- Connects one face of an LR44 cell to a wire in a vibrating toy; one stands on each side of the cell. 32 mA running, 88 mA at the start.
- Datum: foot of the contact and back wall of its slot, mm.
- Slot in a plastic post: 5.2 wide, 0.2 deep, open toward the cell over a width of 4.0. The post ends 3.6 above the foot.
- Room above the post: 7.6 wide, up to 5.9 above the foot.
- Cell: 11.6 across, centre 2.1 above the foot, face 1.1 from the back wall. Cells 0.4 thinner must still work. It is pushed in from the foot side.
- Wire: 32 AWG, 0.55 over its insulation, soldered before assembly.
- The 2 g cell is shaken at 200 Hz with about 41 m/s², and contact must not break.
- 400,000 a year.

Shaking the cell takes 0.002 × 41 = 0.08 N, so the contact must press with well over that, even on a thin cell. It is stamped from 0.15 mm spring steel in a progressive die, which the quantity pays for, and nickel plated.

A leaf 2.4 mm wide rises from the foot between two prongs. It is a ramp, so a cell coming from the foot side rides up it. The cell presses it back to 15 degrees; stamped to that shape, it would only touch the cell, with no force. So the die bends it to 23 degrees, as the program draws it, which puts the free knee 0.5 mm further out, 1.6 mm from the back wall. The rounded knee touches the cell 2.7 mm above its centre. The estimated force is 1.4 N, and 0.6 N on a thin cell; both are still to be tested. The strip is then near its elastic limit, so it shouldn't be bent further open.

Barbs measure 5.5 mm across and bite into the ends of the 5.2 slot. Ears rest on top of the post and set the height. Each has a 0.6 mm eye for the wire, and since the part is symmetrical, it serves either pole.

The part in OpenSCAD (millimetres):

```openscad
// Cell contact.

$fn = 96;

CELL_H = 5.4;
WALL = 1.1;
SLIP = 0.1;
LEAD_IN = 0.3;
HALF = 4.9;
POST_TOP = 1.5;
DOOR_Z = -2.2;  // lower end of the slot, from the cell's centre
STRIP_T = 0.15;
CONTACT_W = 5;
CONTACT_H = 5.6;
FOOT_H = 0.9;
LEAF_W = 2.4;
LEAF_GAP = 0.4;
LEAF_ROOT = 1.1;
LEAF_TIP = 0.4;
LEAF_ANGLE = 15;  // pressed back by the cell
LEAF_FREE = 8;  // degrees further open as stamped; the cell presses the knee back by half a millimetre
KNEE_ANGLE = 39;
BEND_R = 0.6;
BEND_STEPS = 12;
// bites into the end of its slot
BARB = 0.25;
BARB_Y = 2.2;
BARB_L = 1;
EAR = 0.8;  // the ears rest on the post
SOLDER_EYE_D = 0.6;
// its back and foot, from the cell's centre
CONTACT_Y = HALF - WALL;
CONTACT_Z = DOOR_Z + SLIP;
EAR_Y = POST_TOP - CONTACT_Z;
SOLDER_EYE = [(LEAF_W / 2 + LEAF_GAP + CONTACT_W / 2 + EAR) / 2, CONTACT_H - 0.8];
BEND_RISE = (2 * BEND_R + STRIP_T) * (1 - cos(LEAF_ANGLE));
LEAF_L = (CONTACT_Y - CELL_H / 2 - STRIP_T - BEND_RISE) / sin(LEAF_ANGLE);  // the knee lies on the cell
eps = 0.01;

function reversed(points) = [for (i = [len(points) - 1 : -1 : 0]) points[i]];

// One outer edge of the contact in the flat, from the foot past the barb to the top of the ear.
function contact_edge() =
    let (edge = CONTACT_W / 2)
    [[edge - LEAD_IN, 0], [edge, LEAD_IN], [edge, BARB_Y - BARB_L], [edge + BARB, BARB_Y], [edge, BARB_Y + BARB],
     [edge, EAR_Y], [edge + EAR, EAR_Y], [edge + EAR, CONTACT_H]];

// The contact in the flat: a foot, two barbed prongs with ears that take the wire, and the leaf between them.
function contact_outline(leaf_end) =
    let (
        prong = LEAF_W / 2 + LEAF_GAP,
        leaf = LEAF_W / 2,
        right = concat(contact_edge(),
                       [[prong, CONTACT_H], [prong, FOOT_H], [leaf, FOOT_H], [leaf, leaf_end]])
    )
    concat(right, [for (p = reversed(right)) [-p[0], p[1]]]);

// One face of the leaf seen from the side, at a distance from the middle of the strip.
function leaf_face(side) =
    let (
        middle = BEND_R + STRIP_T / 2,
        free = LEAF_ANGLE + LEAF_FREE,
        tip = free - KNEE_ANGLE,
        root_centre = [LEAF_ROOT, STRIP_T / 2 + middle],
        knee_centre = root_centre + 2 * middle * [sin(free), -cos(free)] + LEAF_L * [cos(free), sin(free)],
        root = [for (i = [0 : BEND_STEPS])
            let (a = free * i / BEND_STEPS)
            root_centre + (middle - side) * [sin(a), -cos(a)]],
        knee = [for (i = [0 : BEND_STEPS])
            let (a = free - KNEE_ANGLE * i / BEND_STEPS)
            knee_centre + (middle + side) * [-sin(a), cos(a)]]
    )
    concat([[LEAF_ROOT - eps, STRIP_T / 2 + side]], root, knee,
           [knee[BEND_STEPS] + LEAF_TIP * [cos(tip), sin(tip)]]);

module leaf() {
    rotate([90, 0, 90])
        linear_extrude(LEAF_W, center = true)
            polygon(concat(leaf_face(-STRIP_T / 2), reversed(leaf_face(STRIP_T / 2))));
}

// The leaf is a ramp for the cell, and its knee presses on the pole; drawn free, as the die forms it.
// y runs up from the foot, z from the back wall of the slot toward the cell.
module cell_contact() {
    linear_extrude(STRIP_T)
        difference() {
            polygon(contact_outline(LEAF_ROOT));
            for (side = [-1, 1])
                translate([side * SOLDER_EYE[0], SOLDER_EYE[1]])
                    circle(d = SOLDER_EYE_D);
        }
    leaf();
}

cell_contact();
```
